Users change optical filters by hand, by feel, with other detectors close by. Each filter, 12.5 mm across and 3 thick, needs a holder that drops into a detector. Four per instrument, 2400 a year.

Datum: the optical axis; y up, z = 0 at the holder's face toward the sample.

- Slot: 16.3 wide with R3.3 lower corners, from z = -0.1 to 5.1, floor at y = -9, open at the top at y = 26. The detector's top there is flat and 19 wide.
- The slot's wall toward the sample has a groove 5.2 wide and 1.8 deep from y = 13 to the top. The opposite wall has none.
- Light: a beam 10.5 mm wide has to pass.
- Lid underside: y = 48.5; a rib that crosses over one detector, and over a corner of its holder, comes down to y = 39.5.

The filter must go in one way round only. With the holder in place, no room light may fall down the slot. There is no load beyond fingers.

At 2400 a year a small mould is the cheap way, and black ABS keeps light out and bonds to the filter's glass.

The holder is a tongue 16 wide and 5 thick, with 0.1 play front and back in the slot. The filter sits in a 12.7 mm recess, 3.2 deep, on a ledge round the 10.5 mm opening. That leaves 1.8 behind the glass, so a pocket above it and one in the grip go down to the same 1.8, which helps the moulding to cool evenly.

A rib 2 wide and 1.5 high on the sample side runs in the groove. Turned round, it meets the plain wall's top and the holder stops 10 mm high.

At y = 26 a cap, 19 wide and reaching about 4 past the tongue on both sides, lies on the detector. It covers slot and groove against light and sets the height, with 0.3 left under the foot. Above it 8 mm remain to grip. The foot is bevelled 1.5 to find the slot.

The part in CadQuery (millimetres):

```python
"""Filter holder."""

import cadquery as cq

BEAM = 27
PMT_W = 19
PMT_TOP = 53
SLOT_Z = 18
APERTURE = 10.5
HOLDER_W, HOLDER_T, HOLDER_TOP, FILTER_D, FILTER_T = 16, 5, 36, 12.5, 3
KEY_LOW, KEY_H = 16, 1.5  # a rib lets the holder in one way only


def rounded(width, height, radius):
    return cq.Sketch().rect(width, height).vertices().fillet(radius)


middle, foot, mouth = HOLDER_T / 2, SLOT_Z + 0.3 - BEAM, PMT_TOP - BEAM

body = (
    cq.Workplane("XY", origin=(0, (foot + HOLDER_TOP) / 2, middle))
    .placeSketch(rounded(HOLDER_W, HOLDER_TOP - foot, 3.5))
    .extrude(HOLDER_T / 2, both=True, taper=1)
)

# a cap lies over the slot and shuts the light out
cap = (
    cq.Workplane("XY", origin=(0, mouth + 1, middle))
    .rect(PMT_W, 2)
    .extrude(HOLDER_T / 2 + 4, both=True, taper=1)
)
key = cq.Workplane("XY", origin=(-1, KEY_LOW, -KEY_H)).box(
    2, mouth + 1 - KEY_LOW, KEY_H, centered=False
)
body = body.union(cap).union(key)

# lead-in
lead_in = (
    cq.Workplane("YZ")
    .polyline([(foot, 0), (foot + 1.5, 0), (foot, 1.5)])
    .close()
    .polyline([(foot, HOLDER_T), (foot, HOLDER_T - 1.5), (foot + 1.5, HOLDER_T)])
    .close()
    .extrude(HOLDER_W, both=True)
)
body = body.cut(lead_in)

for low, high in ((8.2, mouth - 1.7), (mouth + 3.5, HOLDER_TOP - 1.7)):
    pocket = (
        cq.Workplane("XY", origin=(0, (low + high) / 2, HOLDER_T))
        .placeSketch(rounded(HOLDER_W - 3.4, high - low, 2))
        .extrude(-FILTER_T - 0.2, taper=1)
    )
    body = body.cut(pocket)

seat = (
    cq.Workplane("XY", origin=(0, 0, HOLDER_T))
    .circle((FILTER_D + 0.2) / 2)
    .extrude(-FILTER_T - 0.2)
)
aperture = cq.Workplane("XY").circle(APERTURE / 2).extrude(HOLDER_T)

result = body.cut(seat).cut(aperture)
```
